A robot's shoulder and elbow run against end stops, each a steel block 16 mm wide, 44 mm long and 14 mm high on a flat seat, and this part is the soft face that the moving lug meets. Two screws enter the block from its top and a dowel leaves its underside, so both faces stay bare; below the seat, on the struck side, the cast pad's flank stands 9 mm from the block's middle. The lug should first touch 16 mm from that middle, reaches 4 to 5 mm below the seat there, and presses on about 470 mm² with up to 10.3 kN (1,237 N m at 0.12 m), among grease and grinding dust, and we need 2,000 pieces a year.

At 10.3 kN on 470 mm² the face sees 22 MPa, too much for soft rubber, so I choose a hard polyurethane, TPU of 95 Shore A, which also stands grease. It is moulded straight round the steel block and needs no screws of its own, but it does need a bond. TPU doesn't stick to bare steel by itself, the block's sides are plain and the ring is open at the top, so without a bond only shrinkage would keep it from creeping up off the steel, and the lug drags it that way as it swings in. I therefore have the block's four sides blasted and coated with a bonding agent for TPU on steel before moulding. The block is blackened before that, and its top, underside and holes are masked from the blast.

Contact at 16 mm leaves 8 mm of polyurethane in front of the block. The other three sides get 2 mm, just enough to close a ring round the steel so that a blow can't peel the face off. Top and bottom stay open for screws and dowel.

Because the lug reaches below the seat, the thick side goes on 4 mm down as a skirt. Up to a millimetre of the lug passes below the skirt and touches nothing, as the pad's flank lies 7 mm behind the face. It starts 9.5 mm from the middle and so clears the pad's flank by 0.5 mm. The mould parts at the seat, and the walls lean 1.2° away from it both ways. Upright corners are rounded to 1 mm.

The part in CadQuery (millimetres):

```python
"""Buffer."""

import math
import cadquery as cq

DRAFT = math.tan(math.radians(1.2))

BUFFER_BLOCK = (16, 44, 14)
BUFFER_THICK, BUFFER_JACKET, BUFFER_SKIRT, PAD_FLANK = 8, 2, 4, 9  # polyurethane, 95 Shore A, moulded round the block and bonded to its four sides: thick on the side that is struck, where it goes on down the cast pad's flank


def oblong(x0, x1, y0, y1, r, z, inset=0):
    """The outline of a rectangle with rounded corners at height z, moved in by inset."""
    x0, x1, y0, y1 = x0 + inset, x1 - inset, y0 + inset, y1 - inset
    m = r * (1 - math.sqrt(0.5))
    return (
        cq.Workplane("XY", origin=(0, 0, z))
        .moveTo(x0, y0 + r)
        .threePointArc((x0 + m, y0 + m), (x0 + r, y0))
        .lineTo(x1 - r, y0)
        .threePointArc((x1 - m, y0 + m), (x1, y0 + r))
        .lineTo(x1, y1 - r)
        .threePointArc((x1 - m, y1 - m), (x1 - r, y1))
        .lineTo(x0 + r, y1)
        .threePointArc((x0 + m, y1 - m), (x0, y1 - r))
        .close()
        .val()
    )


def drafted(x0, x1, y0, y1, r, z0, z1):
    """A block that narrows from z0 to z1."""
    wires = [oblong(x0, x1, y0, y1, r, z0), oblong(x0, x1, y0, y1, r, z1, abs(z1 - z0) * DRAFT)]
    return cq.Workplane(obj=cq.Solid.makeLoft(wires, True))


def make_buffer():
    x, y, face = BUFFER_BLOCK[0] / 2, BUFFER_BLOCK[1] / 2, BUFFER_BLOCK[0] / 2 + BUFFER_THICK
    jacket = drafted(-x - BUFFER_JACKET, face, -y - BUFFER_JACKET, y + BUFFER_JACKET, 1, 0, BUFFER_BLOCK[2])
    skirt = drafted(PAD_FLANK + 0.5, face, -y - BUFFER_JACKET, y + BUFFER_JACKET, 1, 0, -BUFFER_SKIRT)
    block = cq.Workplane("XY").box(*BUFFER_BLOCK, centered=(True, True, False))
    return jacket.union(skirt).cut(block)


result = make_buffer()
```
